Body of a 16-way flat-cable connector; 2,000,000 a year. Datum: board z = 0, rear face y = 0, middle x = 0; mm.

- Contacts: 16 forks, 1.0 pitch, 0.25 thick, pressed in from the rear. Bases z 0.8–2.55, crotch at y 0.85; arms reach y 4.6 between z 0.8 and 2.35, and spread 0.1 each.
- Cable: 17.0 ±0.1 x 0.30, entering from the front, ending 1 behind the forks' points (y 4.2).
- Slider, fitted from below, opens 1.15 forward. Shut: tongue 16.8 wide, z 1.075–1.825, tip y 3.4; ears' rear faces y 4.15; arms x 9.7–10.3, top z 2.3, detent peak z 2.61 at y 3.54; heads reach in to x 9.3, front y 2.2, top z 1.65. It sinks 0.1 when clamping.
- Hold-down tabs: 0.2 legs at x 8.6–8.8, anchors z 1.0–2.35, pressed in from the front.
- 25 N on the slider, either way.
- 4 mm vacuum nozzle; 250 °C reflow; V-0.

Reflow and V-0 point to glass-filled PPS, and the volume to injection moulding. The mould opens along the cable's direction, so the contact slots open to the rear and the grooves to the front; side slides form the end channels.

The slots match the 0.25 mm contacts so the barbs bite. In front, grooves 0.35 mm wide free the arms, and the plastic left between upper and lower groove stops each fork at its crotch. The cavity is 1.2 mm high and runs out at each end into the slit for the tab; its back wall at y = 3.15 stops the cable. A belly brings the floor under the grooves to about 0.5 mm.

The slider's heads run in pockets and meet solid stops at y = 3.35, so the latches carry none of the 25 N. Each latch is a roof finger 0.3 mm thick, freed by a slit, with a nib at z = 2.4. With a cable clamped it lifts 0.11 mm, about 0.8% strain; without one, about 1.5%, which needs testing. The roof stays closed for the nozzle.

CAD program (FreeCAD, mm):

```python
"""Housing."""

from math import radians, tan

import FreeCAD as App
import Part
from FreeCAD import Vector

WAYS, PITCH = 16, 1.0
CABLE_W = (WAYS + 1) * PITCH
PLAY = 0.1  # on each side of cable and slider
MOUTH_X = CABLE_W / 2 + PLAY  # sizes in x count from the middle
DRAFT, ROOT_R = 0.5, 0.08  # of the housing's outside, and at the roots of fingers and stops
HEIGHT, STANDOFF, DEPTH = 3.0, 0.3, 4.15
ROOF_X, ROOF_Z, ROOF_R = 10.4, 2.7, 0.1
FLOOR_X, FLOOR_Z, FLOOR_R = 10.3, 0.8, 0.3
FLOOR_Y = 1.35  # where the floor of an end channel stops
WALL_X, WALL_LEAD, WALL_LEAD_L = 9.45, 0.1, 0.6
RECESS, WING_T = 0.25, 0.4
LIP_X, LIP_Y, LIP_Z = 8.1, 5.2, 2.55
SLIT_X, SLIT_Y = 8.5, 1.5
LATCH_X, LATCH_Y, LATCH_END = 9.8, 1.4, 4.05
LATCH_TAPER = 0.05
NIB_Y, NIB_Z = 3.9, 2.4
RAIL_X, RAIL_LOW, RAIL_HIGH = 9.6, 1.75, 2.55
POCKET_X, STOP_Y, STOP_Z = 9.2, 3.35, 0.9
BELLY_Y, BELLY_Z = 0.4, 0.1
CAVITY_Y, CAVITY_H, CAVITY_R = 3.15, 1.2, 0.15
SILL_Y, SILL_LEAD, ENTRY_Y, ENTRY_L = 4.5, 0.15, 4.65, 0.5
SLOT_Z, BRIDGE_Y = LIP_Z, 0.85
GROOVE_W, GROOVE_H, GROOVE_LOW, GROOVE_HIGH = 0.35, 0.75, 0.65, 2.45
GROOVE_Z = (GROOVE_LOW + GROOVE_HIGH) / 2
CONTACT_T = 0.25
FORK_DROP = 0.05  # gap and cavity lie low, so the ribs shield the upper nose from the cable's edge
FORK_Z = GROOVE_Z - FORK_DROP
TAB_T = 0.2
TAB_R = 0.25
ANCHOR_LOW, ANCHOR_HIGH = 1.0, 2.35


def slope(angle):
    return tan(radians(angle))


def prism(points, direction):
    """A closed outline, extruded."""
    return Part.Face(Part.makePolygon(points + points[:1])).extrude(direction)


def extrude_z(points, z, height):
    """An outline in x and y, extruded upward from z."""
    return prism([Vector(x, y, z) for x, y in points], Vector(0, 0, height))


def extrude_x(points, x, length):
    """An outline in y and z, extruded outward from x."""
    return prism([Vector(x, y, z) for y, z in points], Vector(length, 0, 0))


def round_edges(shape, radius, *points):
    """Fillet the edges whose middles lie nearest to the points."""
    edges = [
        min(shape.Edges, key=lambda edge: edge.CenterOfMass.distanceToPoint(point))
        for point in points
    ]
    return shape.makeFillet(radius, edges)


def plan(length, z, height):
    """A slab from the middle to an end with draft."""
    return extrude_z(
        [(0, 0), (length, 0), (length - LIP_Y * slope(DRAFT), LIP_Y), (0, LIP_Y)], z, height
    )


# Right half of the block, with draft from the parting at the rear face
rise = LIP_Y * slope(DRAFT)
side = extrude_x(
    [(0, STANDOFF), (LIP_Y, STANDOFF + rise), (LIP_Y, HEIGHT - rise), (0, HEIGHT)], 0, ROOF_X + 1
)
housing = plan(FLOOR_X, 0, FLOOR_Z).fuse(plan(ROOF_X, FLOOR_Z, HEIGHT)).common(side).removeSplitter()

# Round edges along the end
housing = round_edges(housing, FLOOR_R, Vector(FLOOR_X, LIP_Y / 2, STANDOFF))
housing = round_edges(housing, ROOF_R, Vector(ROOF_X, LIP_Y / 2, HEIGHT))

# Channel for the slider's arm, open below toward the front; it leaves a nib under the latch finger
thin = ROOF_Z + LATCH_TAPER
channel = extrude_x(
    [
        (0, FLOOR_Z), (FLOOR_Y, FLOOR_Z), (FLOOR_Y, 0), (DEPTH, 0), (DEPTH, HEIGHT), (LATCH_END, HEIGHT),
        (LATCH_END, NIB_Z), (NIB_Y, NIB_Z), (NIB_Y - thin + NIB_Z, thin), (LATCH_Y, ROOF_Z), (0, ROOF_Z),
    ],
    WALL_X,
    ROOF_X,
)
housing = housing.cut(channel)

# Room for the ear, the slit for the tab, and the slit that frees the latch finger
ear_room = extrude_z(
    [
        (SLIT_X, SLIT_Y), (MOUTH_X + TAB_T, SLIT_Y), (MOUTH_X + TAB_T, DEPTH), (ROOF_X, DEPTH),
        (ROOF_X, LIP_Y), (LIP_X, LIP_Y),
    ],
    0,
    HEIGHT,
)
latch_slit = extrude_z(
    [
        (WALL_X, LATCH_Y), (LATCH_X, LATCH_Y), (LATCH_X, DEPTH),
        (WALL_X - WALL_LEAD, DEPTH), (WALL_X, DEPTH - WALL_LEAD_L),
    ],
    FLOOR_Z,
    HEIGHT,
)
latch_slit = round_edges(
    latch_slit,
    ROOT_R,
    Vector(WALL_X, LATCH_Y, FLOOR_Z + HEIGHT / 2),
    Vector(LATCH_X, LATCH_Y, FLOOR_Z + HEIGHT / 2),
)
housing = housing.cut(ear_room).cut(latch_slit)

# Belly that thickens the floor under the grooves
belly = extrude_x(
    [
        (0, STANDOFF), (BELLY_Y, BELLY_Z),
        (SILL_Y, BELLY_Z + (SILL_Y - BELLY_Y) * slope(DRAFT)), (SILL_Y, FLOOR_Z),
    ],
    0,
    LIP_X,
)
housing = housing.fuse(belly)

# Sunk rear wall, and its wing across the channel
recess = Part.makeBox(WALL_X, RECESS, ROOF_Z - FLOOR_Z, Vector(0, 0, FLOOR_Z))
wing = Part.makeBox(LATCH_X - WALL_X, WING_T, ROOF_Z - FLOOR_Z, Vector(WALL_X, RECESS, FLOOR_Z))
housing = housing.cut(recess).fuse(wing)

# Boss with a pocket for the arm's head: a rail stays above it, and a solid stop in front
boss = Part.makeBox(
    RAIL_X - POCKET_X, DEPTH - FLOOR_Y, RAIL_HIGH - STOP_Z, Vector(POCKET_X, FLOOR_Y, STOP_Z)
)
pocket = extrude_x(
    [
        (FLOOR_Y, 0), (DEPTH, 0), (DEPTH, STOP_Z), (STOP_Y, STOP_Z), (STOP_Y, RAIL_LOW), (FLOOR_Y, RAIL_LOW),
    ],
    POCKET_X,
    RAIL_X - POCKET_X,
)
pocket = round_edges(
    pocket,
    ROOT_R,
    Vector((POCKET_X + RAIL_X) / 2, FLOOR_Y, RAIL_LOW),
    Vector((POCKET_X + RAIL_X) / 2, STOP_Y, RAIL_LOW),
)
housing = housing.fuse(boss).cut(pocket)

# Slot for the tab's anchor
anchor_slot = Part.makeBox(TAB_T, SLIT_Y, ANCHOR_HIGH - ANCHOR_LOW, Vector(MOUTH_X, 0, ANCHOR_LOW))
housing = housing.cut(anchor_slot)

# Relief for the tab's inner bend
relief = prism(
    [
        Vector(MOUTH_X + TAB_T, DEPTH, STANDOFF),
        Vector(MOUTH_X + TAB_T + TAB_R, DEPTH, STANDOFF),
        Vector(MOUTH_X + TAB_T, DEPTH, STANDOFF + TAB_R),
    ],
    Vector(0, SLIT_Y - DEPTH, 0),
)
housing = housing.cut(relief)

# Both halves
housing = housing.fuse(housing.mirror(Vector(0, 0, 0), Vector(1, 0, 0)))

# Cavity for cable and tongue, with its entry under the lip
low, high = FORK_Z - CAVITY_H / 2, FORK_Z + CAVITY_H / 2
cavity = extrude_x(
    [
        (CAVITY_Y, low), (SILL_Y - SILL_LEAD, low), (SILL_Y, low - SILL_LEAD),
        (SILL_Y, 0), (LIP_Y, 0), (LIP_Y, LIP_Z), (ENTRY_Y + ENTRY_L, LIP_Z),
        (ENTRY_Y, high), (CAVITY_Y, high),
    ],
    -MOUTH_X,
    2 * MOUTH_X,
)
cavity = round_edges(
    cavity,
    CAVITY_R,
    Vector(0, CAVITY_Y, low),
    Vector(0, CAVITY_Y, high),
    Vector(0, ENTRY_Y, high),
)
housing = housing.cut(cavity)

# Slots that grip the contacts' bases
contacts_x = [(i - (WAYS - 1) / 2) * PITCH for i in range(WAYS)]
slots = [
    Part.makeBox(CONTACT_T, BRIDGE_Y, SLOT_Z - FLOOR_Z, Vector(x - CONTACT_T / 2, 0, FLOOR_Z))
    for x in contacts_x
]
housing = housing.cut(slots)

# Wider grooves leave the spring arms free; the bridge between them stops the fork
groove = Part.makeBox(GROOVE_W, LIP_Y - BRIDGE_Y, GROOVE_H, Vector(-GROOVE_W / 2, BRIDGE_Y, 0))
groove = groove.makeFillet(CAVITY_R, [edge for edge in groove.Edges if edge.Length > GROOVE_H + PLAY])
grooves = [
    groove.translated(Vector(x, 0, z))
    for x in contacts_x
    for z in (GROOVE_LOW, GROOVE_HIGH - GROOVE_H)
]
housing = housing.cut(grooves)

result = housing.removeSplitter()
Part.show(result)
```
